A tray of pipette tips is set down by hand on a metal holder, and a springy guide at its left end should steer it and take up its play. Datum is the holder's centre and foot. An ear on the holder has its outer face at x = -71, 20 mm wide, from z = 42 to 58, with an M3 thread at z = 52. The tray's flange ends at x = -61.5, lies between z = 58.1 and 61.6, and can shift 0.3 mm either way. The tray must lift straight out again. During tip loading a head passes over at z = 82. One per machine, 500 a year, in a laboratory.

The part must give a little thousands of times, so it is spring strip: stainless 301, 0.5 mm thick and 10 mm wide. It is cut by laser with its 3.4 mm hole and formed over a mandrel.

It rises 22 mm, past the top of the ear, and turns over in two bends of 80°, each with 2 mm inside radius. The last straight, 10.7 mm long, comes back down, leaning inward by 20°. Its end presses on the tray's flange at about z = 60 and takes up the play. This sets the short straight between the bends at 2.3 mm. With 1.5 mm the end would only just reach the flange of a centred tray, and a tray that has shifted the other way would stand 0.3 mm clear of it. The longer straight brings the end 0.8 mm further in, so that it is still pushed back about 0.5 mm by a tray at the far side.

The lean makes a funnel about 2.9 mm wide at the top, which guides the tray in. Because the strip leans away upward, it does not hook the flange, and the tray lifts straight out against friction alone. As a bent beam, the strip pushes with about 12 N for each millimetre, so with about 6 N on a tray at the far side. A full tray weighs only about 0.5 N, so the hand that sets it down must also press it home.

The rounded top lies at z = 72, 10 mm under the passing head, and leaves no sharp end toward the hand. The spring force is to be tested.

The part in build123d (millimetres):

```python
"""Holder clip. The outer face of its foot lies on x = 0; it rises along z and hooks over toward +x.

The origin here lies at x = -71.5, z = 47 from the holder's centre and foot.
"""

from build123d import *

HOLDER_CLIP_T, HOLDER_CLIP_W, HOLDER_CLIP_R, HOLDER_CLIP_BEND = 0.5, 10, 2, 80
HOLDER_CLIP_LEGS = (22, 2.3, 10.7)  # the middle one lets the free end press on the tray over all its play
HOLDER_CLIP_HOLE = 5
LEFT = (-1, 0, 0)
CLEARANCE = {2.5: 2.9, 3: 3.4, 4: 4.5, 5: 5.5}


def facing(way, points):
    return [(tuple(p), way) for p in points]


def seated(seats):
    return [Plane(point, z_dir=way).location for point, way in seats]


def turned(*points):
    """A solid of revolution about z, through points (radius, z)."""
    with BuildPart() as solid:
        with BuildSketch(Plane.XZ):
            Polygon(*points, align=None)
        revolve(axis=Axis.Z)
    return solid.part


def sink(seats, *points):
    with Locations(*seated(seats)):
        add(turned(*points), mode=Mode.SUBTRACT)


def holes(seats, d, depth, start=0):
    sink(seats, (0, -start), (d / 2, -start), (d / 2, -start - depth), (0, -start - depth))


radius = HOLDER_CLIP_R + HOLDER_CLIP_T / 2
with BuildPart() as clip:
    with BuildLine(Plane.XZ) as middle:
        edge = Line((HOLDER_CLIP_T / 2, 0), (HOLDER_CLIP_T / 2, HOLDER_CLIP_LEGS[0]))
        for leg in HOLDER_CLIP_LEGS[1:]:
            edge = JernArc(edge @ 1, edge % 1, radius, -HOLDER_CLIP_BEND)
            edge = Line(edge @ 1, edge @ 1 + (edge % 1) * leg)
    with BuildSketch():
        Rectangle(HOLDER_CLIP_T, HOLDER_CLIP_W, align=(Align.MIN, Align.CENTER))
    sweep(path=middle.wire())
    holes(facing(LEFT, [(0, 0, HOLDER_CLIP_HOLE)]), CLEARANCE[3], HOLDER_CLIP_T)

result = clip.part
```
